Each hand of an exhibit robot has two of these palms, one on either face of a wrist beam 7.8 mm thick; eighty a year. The hand does not move. It holds up 50 g on its outer fingers and gets knocked by visitors.

Everything joins with friction pins of 4.85 mm. Their lips spring out to 5.4 mm, and half of a 5.9 mm collar, 1.5 mm thick, lies in each of the two pieces it joins. Each piece on a pin is 7.8 mm thick.

Datum: the wrist beam's lowest pin, x outward, y up. A second wrist pin is at (0, 8). Outer fingers take pins at (41.0, -31.3) and (35.0, -36.7), inner fingers at (-19.0, -10.1) and (-17.0, -17.9). The two palms should also be pinned to each other, clear of beam and fingers. Spare holes on an 8 mm grid are welcome. It should look like construction-toy beams.

The finger pins lie at odd angles to the wrist, which straight grid beams cannot reach without loose joints. So I print the palm in one piece of PA12: three rows of beams on the 8 mm grid, with arms running out to the finger pins and webs filling the corners between them. Each beam is 8.6 mm wide with round ends, so neighbouring rows merge into a solid plate that stands knocks.

The plate is 7.8 mm thick, as the pins require. The holes that take pins are reamed to 4.76 mm after printing, because the grip comes from the 0.09 mm by which the pins are larger. Every pin hole has a counterbore at both faces, 6.2 mm wide and 0.8 mm deep. It takes half a collar or the sprung lips, so the layers close face to face and either face can point outward.

The grid gives places to pin the two palms together at (16, -16), (24, 0) and (-8, -16).

The model, in build123d:

```python
"""Claw palm."""

import math
from build123d import *

PEG_PITCH = 8
PEG_HOLE = 4.76
BEAM_T = 7.8
PEG_SEAT_D = 6.2
PEG_SEAT = 0.8
OUTER_ROOT, OUTER_ANGLE, INNER_ROOT, INNER_ANGLE = (38, -34), 48, (-18, -14), 14


def polar(radius, angle, centre=(0, 0)):
    return centre[0] + radius * math.cos(math.radians(angle)), centre[1] + radius * math.sin(math.radians(angle))


def discs(holes, plane=Plane.XY):
    return Sketch([Face(Wire.make_circle(d / 2, Plane(plane.from_local_coords((x, y)), plane.x_dir, plane.z_dir))) for x, y, d in holes])


def peg_seats(places):
    """The counterbores at both faces of a beam that is centred on z = 0, to be extruded upward."""
    return Sketch([face for z in (-BEAM_T / 2, BEAM_T / 2 - PEG_SEAT) for face in discs([(x, y, PEG_SEAT_D) for x, y in places], Plane.XY.offset(z)).faces()])


def finger_pegs():
    """Upper and lower peg of the outer fingers, then of the inner ones, from the wrist beam's lowest hole."""
    return [polar(k * PEG_PITCH / 2, 90 - OUTER_ANGLE, OUTER_ROOT) for k in (1, -1)], [polar(k * PEG_PITCH / 2, 90 + INNER_ANGLE, INNER_ROOT) for k in (1, -1)]


outer, inner = finger_pegs()
p = PEG_PITCH
beams = [((-2 * p, 0), (3 * p, 0)), ((-p, -p), (4 * p, -p)), ((-p, -2 * p), (3 * p, -2 * p)), ((0, p), (0, 0)), ((2 * p, -2 * p), outer[1]), ((4 * p, -p), outer[0]), outer,
         ((-2 * p, 0), inner[0]), inner, (inner[1], (-p, -2 * p)), (inner[0], (-p, -p))]
holes = [(0, p), *outer, *inner, (3 * p, -3 * p), (35, -20)] + [(i * p, -k * p) for k, span in enumerate((range(-2, 4), range(-1, 5), range(-1, 4))) for i in span]
with BuildPart() as palm:
    with BuildSketch():
        for a, b in beams:
            SlotCenterPoint(((a[0] + b[0]) / 2, (a[1] + b[1]) / 2), b, p + 0.6)
        Polygon((2 * p, -2 * p), outer[1], outer[0], (4 * p, -p), align=None)
        Polygon((-2 * p, 0), inner[0], inner[1], (-p, -2 * p), (-p, 0), align=None)
        with Locations(holes):
            Circle(PEG_HOLE / 2, mode=Mode.SUBTRACT)
    extrude(amount=BEAM_T / 2, both=True)
    extrude(peg_seats(holes), amount=PEG_SEAT, mode=Mode.SUBTRACT)

result = palm.part
```
